- Encloses the top and sides of the live output terminals on a cabinet's side, so that nobody brushes against them.
- Datum: the panel's face; sideways from its middle; heights from the floor.
- An insulating board, 10 mm thick, covers ±212 mm from 1256 to 1480 mm. M5 nuts sit in the earthed panel at ±60 and ±120 mm, height 1522 mm.
- Live parts: within ±130 mm, 1298 to 1472 mm high, up to 80 mm out. Toward the rear, bare metal ends at 56 mm; beyond it are only the leads' insulated ends.
- Two lead hoses of 40 mm leave toward the rear, 55 mm out, at 1323 and 1447 mm. They are connected first.
- A separate metal cover, powder coated too, closes the front, and an insulating shield on it closes the bottom. Its M4 nuts face sideways at 1348 and 1445 mm, 92 mm out, just inside ±168 mm.
- 910 A at 10 kHz. 60 a year.

Since the leads are connected first, the box must go on over them. I fold a hood with a top and two sides, 340 mm wide and 209 mm high, reaching 104 mm out. Its rear side has two notches that are open toward the board, so it slides over the hoses. They leave 8 mm above each hose and below the upper one; the lower notch is open at the bottom too.

The price is a gap of 25 mm between hose and board. Left open it would be too wide: the opening of about 55 x 25 mm would let even the stop of the standard test finger through, which measures 50 x 20 mm, so the finger could reach the terminals.

So the rear side has two more holes of 4.5 mm, 22 mm out, at 1365 and 1405 mm. They hold a plate of 3 mm glass-fibre laminate against its inside with M4 screws and nuts, put in before the cover. It slides in behind the hoses, reaches from 1296 to 1486 mm in height and from 11 to 33 mm out, and leaves 2 mm to the hoses. The stop is then held back, and a finger of 80 mm ends over 30 mm short of bare metal. A safety inspection still has to try this on the finished box. The plate is a piece of its own, 190 x 22 mm with the same two holes, and must be made with the box: without it the furnace mustn't be switched on.

The sides stop 0.5 mm short of the board. Only a 30 mm flange above the board touches the panel, with four holes for the M5 screws. Four more, 12 mm from the front edge, hold the cover.

The material is 2 mm aluminium. It isn't magnetic, so the field of 910 A heats it less than steel. Laser cutting and folding need no tooling at 60 a year, and the box is powder coated.

A metal box round live parts must be earthed, but powder all over would insulate it from the panel. So one flange hole is masked in front, 14 mm across, before coating. Its screw gets a toothed washer and earths the box through the nut in the panel. The metal cover is held by the box alone, so one of the four cover holes is masked outside too, 12 mm across. Its M4 screw also gets a toothed washer, and earths the cover through the box.

The part in CadQuery (millimetres):

```python
"""Output box. Its rear wall is notched for the two furnace leads, and drilled for the plate that closes the gap behind them."""

import cadquery as cq

LEAD_D = 40
SHEET_T = 2
BOARD_T = 10
BOX_HALF = 170
BOX_Z = (1296, 1505)
BOX_OUT = 104
BOX_FLANGE = 30
BOX_SCREW_Z = (1348, 1445)
PLATE_SCREW_Z = (1365, 1405)
PLATE_SCREW_OUT = 22
OUTPUT_Z = 1385
TERMINAL_OUT = 55
TERMINAL_REACH = 62
SIDES = (-1, 1)

CLEAR = {3: 3.4, 4: 4.5, 5: 5.5, 6: 6.6, 8: 9, 10: 11, 12: 13.5, 16: 17.5}

BOX_FLANGE_SCREWS = [(s * x, BOX_Z[1] + BOX_FLANGE / 2 + 2) for s in SIDES for x in (60, 120)]
BOX_COVER_SCREWS = [(z, BOX_OUT - 12) for z in BOX_SCREW_Z]
PLATE_SCREWS = [(z, PLATE_SCREW_OUT) for z in PLATE_SCREW_Z]

(low, top), r = BOX_Z, LEAD_D / 2 + 8


def block(half, end, radius):
    """A block from the open end of the box to end, with its two far corners round."""
    return (
        cq.Workplane("XY", origin=(0, 0, BOARD_T + 0.5))
        .moveTo(0, (low + end) / 2)
        .rect(2 * half, end - low)
        .extrude(BOX_OUT - BOARD_T - 0.5)
        .edges("|Z and >Y")
        .fillet(radius)
    )


walls = block(BOX_HALF, top, 2 * SHEET_T).cut(block(BOX_HALF - SHEET_T, top - SHEET_T, SHEET_T))

flange = (
    cq.Workplane("YZ", origin=(2 * SHEET_T - BOX_HALF, 0, 0))
    .moveTo(top + BOX_FLANGE, SHEET_T)
    .lineTo(top + SHEET_T, SHEET_T)
    .tangentArcPoint((top, 2 * SHEET_T), relative=False)
    .lineTo(top, 2 * BOARD_T)
    .lineTo(top - SHEET_T, 2 * BOARD_T)
    .lineTo(top - SHEET_T, 2 * SHEET_T)
    .tangentArcPoint((top + SHEET_T, 0), relative=False)
    .lineTo(top + BOX_FLANGE, 0)
    .close()
    .extrude(2 * (BOX_HALF - 2 * SHEET_T))
)

part = walls.union(flange)

lead_2 = OUTPUT_Z + TERMINAL_REACH
for z0, z1 in ((low - r, OUTPUT_Z - TERMINAL_REACH + r), (lead_2 - r, lead_2 + r)):
    notch = (
        cq.Workplane("XY", origin=(BOX_HALF - SHEET_T, z0, -r))
        .box(SHEET_T, z1 - z0, TERMINAL_OUT + 2 * r - 4, centered=False)
        .edges("|X")
        .fillet(20)
    )
    part = part.cut(notch)

# One flange hole (14 across) and one cover hole (12 across) are masked outside before coating: toothed washers earth box and cover there.
flange_holes = cq.Workplane("XY").pushPoints(BOX_FLANGE_SCREWS).circle(CLEAR[5] / 2).extrude(SHEET_T)
cover_holes = cq.Workplane("YZ").pushPoints(BOX_COVER_SCREWS).circle(CLEAR[4] / 2).extrude(BOX_HALF, both=True)
plate_holes = cq.Workplane("YZ").pushPoints(PLATE_SCREWS).circle(CLEAR[4] / 2).extrude(BOX_HALF)  # in the rear wall only

result = part.cut(flange_holes).cut(cover_holes).cut(plate_holes)
```
